An exhaust hood over a plasma etcher narrows upward to its duct, and this part closes the sloping front or back of that funnel; 40 are needed a year. Taking the middle of its lower edge as datum, it meets a flat rim along 534 mm, and a square roof plate along 260 mm, which lies 240 mm higher and 197 mm further in; on both sides it meets sloping neighbours along the straight lines between those edges. The air inside may be 200 Pa below the room's and can carry traces of acid gas, and the outside is within reach of people who clean it.

The four edges lie in one plane, so a flat trapezium does the job without a fold. Its height along the slope is √(197² + 240²) = 310.5 mm, between edges of 534 and 260.

I cut it by laser from 1.5 mm DC01. The suction is small: 200 Pa on 0.123 m² is 25 N over the whole sheet, and the joined edges hold it all round. At 1.5 mm the sheet weighs about 1.5 kg and is thick enough for stitched TIG welds.

Plain steel is chosen because the funnel is welded first and zinc plated afterwards. Sheet that is already galvanised would lose its coating at the seams, just where acid traces collect. Only the outer face has its edges broken, by 0.3 mm, since that is the side people touch.

The model, in build123d:

```python
"""Canopy end."""

from math import hypot
from build123d import *

EDGE_BREAK = 0.3
HOOD_T = 1.5
CANOPY_W = 534
CANOPY_D = 654
CANOPY_H = 240
CANOPY_TOP = 260
ADD = Mode.ADD


def prism(points, z0, z1, r=0, on=Plane.XY, mode=ADD):
    with BuildSketch(on.offset(z0)) as outline:
        Polygon(*points, align=None)
        if r:
            fillet(outline.vertices(), r)
    extrude(outline.sketch, z1 - z0, dir=on.z_dir, mode=mode)


def canopy_face(width, across):
    slant = hypot((across - CANOPY_TOP) / 2, CANOPY_H)
    with BuildPart() as face:
        prism([(-width / 2, 0), (width / 2, 0), (CANOPY_TOP / 2, slant), (-CANOPY_TOP / 2, slant)], 0, HOOD_T)
    return face.part


edge = EDGE_BREAK
sheet = canopy_face(CANOPY_W, CANOPY_D)
edge = edge
t = HOOD_T
outside_only = True
slots = False

bends = [face for face in sheet.faces().filter_by(GeomType.CYLINDER) if any(rim.length > 2 * t for rim in face.edges().filter_by(GeomType.LINE))]
folded = {corner for bend in bends for corner in bend.vertices()}
flats = sheet.faces().filter_by(GeomType.PLANE).filter_by(lambda face: face.area > t * face.outer_wire().length).sort_by(Axis.Z)
outlines = [face.outer_wire() for face in (flats[-1:] if outside_only else flats)] + list(flats[-1].inner_wires() if slots else [])
cut = [rim for outline in outlines for rim in outline.edges() if not rim.is_closed and folded.isdisjoint(rim.vertices())]

result = sheet.chamfer(edge, None, cut) if edge else sheet
```
